- Inner edge member of one half of a solar deck, beside the seam between the halves.
- Datum: the seam, y = 0, and the deck's mid-length, x = 0.
- Ten cross ribs, 20 wide and 30 high, join its outer side at 228 pitch, from x = -1,026 to 1,026. A 1 mm skin is glued on top.
- It rests on a spine whose edge is at y = 20. The other half comes to 2 from the seam.
- Eight M4 screws pass down into the spine at y = 12, x = ±320, ±364, ±968 and ±1,012, each in a spacer 8 outside and 30 long.
- The ribs rest on a support at y = 370. A 400 N hand on the far edge, y = 785, lifts this edge with about 460 N.
- Sun and dust; light weight matters.
- 2 per year.

I take 20 x 30 x 1.5 tube in 6061, sawn to 2,072 so that it ends flush with the outer ribs. The 30 height matches the ribs, which gives the skin one level surface to bond to. The 20 width puts the tube from y = 2 to 22, with the screws on its middle line.

The worst lift comes midway between the two middle screwed places, 684 apart: 460 x 684 / 4 = 78,700 N mm. On a section modulus of 1,140 mm³ that is 69 MPa, below the 110 at which 6061 yields beside the rib welds.

A thin tube would be crushed by the screws, so eight 8.1 holes go through both walls for the spacers, which carry the clamping instead. These holes are drilled after welding, to lie true to the finished deck half.

CAD program (build123d, mm):

```python
"""Deck rail. The origin is the tube's centre, 12 out from the seam and 15 above the underside."""

from math import cos, radians, sin, tan
from build123d import *

RIB_PITCH = 228
ROWS = 9
RIB_W = 20
RIB_H = 30
RIB_WALL = 1.5
SKIN_T = 1
DECK_L = ROWS * RIB_PITCH + RIB_W
HINGE_X = (-990, -342, 342, 990)
HINGE_PITCH = 44
HINGE_SCREW_Y = 12
SLEEVE_D = 8
DOWN = (Align.CENTER, Align.CENTER, Align.MAX)
CUT = Mode.SUBTRACT
SIDES = (-1, 1)
FLIP = Rot(180, 0, 0)


def sind(angle):
    return sin(radians(angle))


def cosd(angle):
    return cos(radians(angle))


def tand(angle):
    return tan(radians(angle))


def grid(xs, ys, z=0, down=False):
    return [Pos(x, y, z) * (FLIP if down else Pos()) for x in xs for y in ys]


def both(size):
    return (-size, size)


def on(at, places):
    """Places on a piece, as seen from what carries the piece."""
    return [at * place for place in places]


def drilled(places, d, depth):
    """Holes that go down from the places."""
    with Locations(*places):
        Cylinder(d / 2, depth, align=DOWN, mode=CUT)


def tube(length, width, height, wall, mitres=(0, 0)):
    """Rectangular tube along X, centred, its width along Y; a mitre lengthens the +y side at the end and shortens it at the start."""
    extra = width * max(abs(tand(m)) for m in mitres)
    Box(length + 2 * extra, width, height)
    Box(length + 2 * extra, width - 2 * wall, height - 2 * wall, mode=CUT)
    for side, mitre in zip(SIDES, mitres):
        if extra:
            split(bisect_by=Plane((side * length / 2, 0, 0), z_dir=(-side * cosd(mitre), side * sind(mitre), 0)))


HINGE_BOLTS = grid([x + dx for x in HINGE_X for dx in both(HINGE_PITCH / 2)], [HINGE_SCREW_Y], RIB_H + SKIN_T)

with BuildPart() as rail:
    tube(DECK_L, RIB_W, RIB_H, RIB_WALL)
    drilled(on(Pos(0, -HINGE_SCREW_Y, 0), HINGE_BOLTS), SLEEVE_D + 0.1, 2 * RIB_H)

result = rail.part
```
